A mower's cutter motor sits in a sliding cup. This part closes the cup's top, hangs it on the height screw and keeps it from turning. Heights are from the cup's rim, positions from its axis.

- Cup: mouth 70 mm, rim 76 mm; M4 threads at a radius of 33.5 mm, at 45, 135, 222 and 318 degrees.
- Height nut at (0, 48): body 10.2 x 10 mm, flange 22 x 10.5 x 3.5 mm with screw holes at x ±8.
- At the top of travel an 11 mm clip on the screw must stop the part at +3 mm; gears turn at +5 mm.
- Two fixed upright rails at x ±46.5, 3.9 x 37.5 mm at their roots; 3 x 36.6 mm at the lowest setting, 2.5 x 36.1 mm at the highest.
- Motor leads of 5 and 3.8 mm rise near the axis.
- Lift 30 N; a knock on the guard can twist the cup with 17 N m.
- 10,000 a year.

The twist is the heavy load here, so I mould the part in glass-filled nylon, as one 3 mm plate with everything on it.

At each side a fork, 37.1 mm wide, embraces a rail with 0.25 to 0.5 mm of play. At 17 N m each rail pushes one prong with 17 / 0.093 = 183 N. The prong is 6 mm wide and loaded about 2.7 mm from its root, which gives 183 x 2.7 / 18 = 27 MPa.

An arm reaches out to the nut, whose flange lies under a 9 mm deep boss. The cutter's weight therefore presses the boss onto the flange, and the two small screws only keep the nut in place. Where the arm leaves the cup's rim it sees 30 x 10 / 56 = 5 MPa. It bends most at the two nearest screws, which hold the plate down 24.3 mm from the nut: 30 x 24.3 / 75 = 10 MPa, still little for this nylon.

The nut's body ends 2 mm below the top face, where the clip lands. The clip overlaps the hole by only about 0.2 mm a side, which is the part's weak spot.

Four short pads lead the plate into the cup's mouth with about 0.4 mm of play; the M4 screws, with 0.25 mm in their 4.5 mm holes, place it more closely. A 30 mm eye passes the leads.

The model, in build123d:

```python
"""Cup cap. Carries the cup on the height nut, and its forks slide on two fixed rails; the motor's leads rise through its eye. The plate's underside, on the cup's rim, is at z = 0."""

import math
from build123d import *

WALL = 3
DRAFT = 1
LEAST_DRAFT = 0.55
ROOT_R = 0.8
SMALL_PILOT = 2.3
M4_CLEAR = 4.5
TUB_Z = 96
FLOOR = TUB_Z + WALL
CUT_RANGE = 25
CUP_Z = 80
CUP_D = 74
CUP_H = 94
CUP_BAND = (76, 6)
CAP_SCREW_R = 33.5
CUP_SCREWS = (45, 135, 222, 318)
DRUM_Z = CUP_Z + CUP_H - CUP_BAND[1] - CUT_RANGE
CAP_EYE = 30
RAIL_X = 46.5
RAIL_T = 3.9
RAIL_W = 37.5
RAIL_PLAY = 0.25
PRONG = 6
SCREW_OFFSET = 48
NUT_D = 10.2
NUT_FLANGE = (22, 10.5, 3.5)
NUT_SCREW_X = 8
NUT_BOSS = 12


def tan(degrees):
    return math.tan(math.radians(degrees))


def polar(r, degrees):
    return (r * math.cos(math.radians(degrees)), r * math.sin(math.radians(degrees)))


def turned(*profile):
    """A solid of revolution about z, through (r, z)."""
    with BuildPart() as p:
        with BuildSketch(Plane.XZ):
            Polygon(*profile, align=None)
        revolve(axis=Axis.Z)
    return p.part


def peg(d, z0, z1, draft=DRAFT):
    """A round boss or core pin, d across at z0, that narrows toward z1."""
    return turned((0, z0), (d / 2, z0), (d / 2 - abs(z1 - z0) * tan(draft), z1), (0, z1))


def pilot(d, z0, z1):
    """A cored hole for a thread-forming screw that enters at z0."""
    r = d / 2 + 0.05
    return turned((0, z0), (r + 0.3, z0), (r, z0 + math.copysign(0.3, z1 - z0)), (r - abs(z1 - z0) * tan(LEAST_DRAFT), z1), (0, z1))


def prism(outline, z0, z1, draft=DRAFT):
    """A drafted body that has this outline at z0 and narrows toward z1."""
    with BuildPart() as p:
        extrude(Pos(0, 0, z0) * outline, amount=abs(z1 - z0), dir=(0, 0, 1), taper=draft)
        if z1 < z0:
            mirror(about=Plane.XY.offset(z0), mode=Mode.REPLACE)
    return p.part


def oblong(w, l, r=0):
    with BuildSketch() as s:
        RectangleRounded(w, l, r) if r else Rectangle(w, l)
    return s.sketch


def pad(w, l, r, z0, z1, draft=DRAFT):
    """A block with round corners, w by l at z0, that narrows toward z1."""
    return prism(oblong(w, l, r), z0, z1, draft)


def cup_screws(r, turn=0):
    return [polar(r, angle + turn) for angle in CUP_SCREWS]


w, l, low = NUT_FLANGE[0] + 2, NUT_D + 3.6, WALL - NUT_BOSS
fork = round(RAIL_W - 2 * (DRUM_Z + CUP_BAND[1] - FLOOR - WALL) * tan(LEAST_DRAFT) + 2 * RAIL_PLAY, 1)
with BuildPart() as p:
    with BuildSketch():
        Circle(CUP_BAND[0] / 2)
        Polygon((-28, 24), (28, 24), (w / 2, SCREW_OFFSET), (-w / 2, SCREW_OFFSET), align=None)
        with Locations((0, SCREW_OFFSET)):
            RectangleRounded(w, l, 6.5)
        RectangleRounded(2 * (RAIL_X + WALL), fork + 2 * PRONG, 1.5)
        with PolarLocations(RAIL_X + WALL, 2):
            RectangleRounded(2 * WALL + RAIL_T + 1.5, fork, ROOT_R, mode=Mode.SUBTRACT)
        Circle(CAP_EYE / 2, mode=Mode.SUBTRACT)
    extrude(amount=WALL)
    with PolarLocations(CUP_D / 2 - 4.3, 4):  # pilots in the cup's mouth
        add(pad(2, 16, 0, 0, -2.5))
    with Locations((0, SCREW_OFFSET)):
        add(pad(w, l, 6.5, 0, low, LEAST_DRAFT))
        add(peg(NUT_D + 0.55, low, WALL, LEAST_DRAFT), mode=Mode.SUBTRACT)
        with Locations((NUT_SCREW_X, 0), (-NUT_SCREW_X, 0)):
            add(pilot(SMALL_PILOT, low, 0.5), mode=Mode.SUBTRACT)
    with Locations(*cup_screws(CAP_SCREW_R)):
        Hole(M4_CLEAR / 2)

result = p.part
```
